A rocker on a transport cart swings on a 20 mm shaft that must stand still, yet come out by hand when a drive is exchanged. This part holds the shaft in its lug.

- The shaft's end lies flush with the lug's inner face and has an M8 thread in its centre.
- The lug has an M6 thread 30 mm above the shaft's axis; its face is 40 mm wide.
- The rocker's bushes drag the shaft round with up to 4.5 Nm.
- The shaft must slide neither way, and must not turn.
- One screw out should free it, and the fitter needs something to pull on.
- 240 a year, indoors.

One flat piece does all three jobs if it is screwed to both shaft and lug. The M8 screw makes it part of the shaft. The M6 screw, 30 mm up, stops the turning: 4.5 Nm there is only 150 N.

It is 24 mm wide with round ends, so it overlaps the 20 mm hole by at least 2 mm all round and the shaft cannot slip outward through the lug. To remove the shaft, the fitter takes out the M6 screw, swings the piece aside as a handle and pulls.

Laser-cut 3 mm S235 is stiff enough for a hand's pull, and needs no bend. The holes are plain clearance holes, 9 and 6.6 mm, so the scatter between the two threads does no harm. A retaining ring would hold the shaft endways but let it turn.

CAD program (CadQuery, mm):

```python
"""Shaft flag. Screwed to a shaft's end and to the lug: it keeps the shaft from sliding and turning, and is the grip to draw it by"""

import cadquery as cq

FLAG_W = 24
FLAG_ARM = 30
FRAME = 3
CLEARANCE = {2.5: 2.9, 3: 3.4, 4: 4.5, 5: 5.5, 6: 6.6, 8: 9}

result = (
    cq.Workplane("XY")
    .center(0, FLAG_ARM / 2)
    .slot2D(FLAG_ARM + FLAG_W, FLAG_W, 90)
    .extrude(FRAME)
    .cut(cq.Workplane("XY").circle(CLEARANCE[8] / 2).extrude(FRAME))
    .cut(cq.Workplane("XY").center(0, FLAG_ARM).circle(CLEARANCE[6] / 2).extrude(FRAME))
)
```
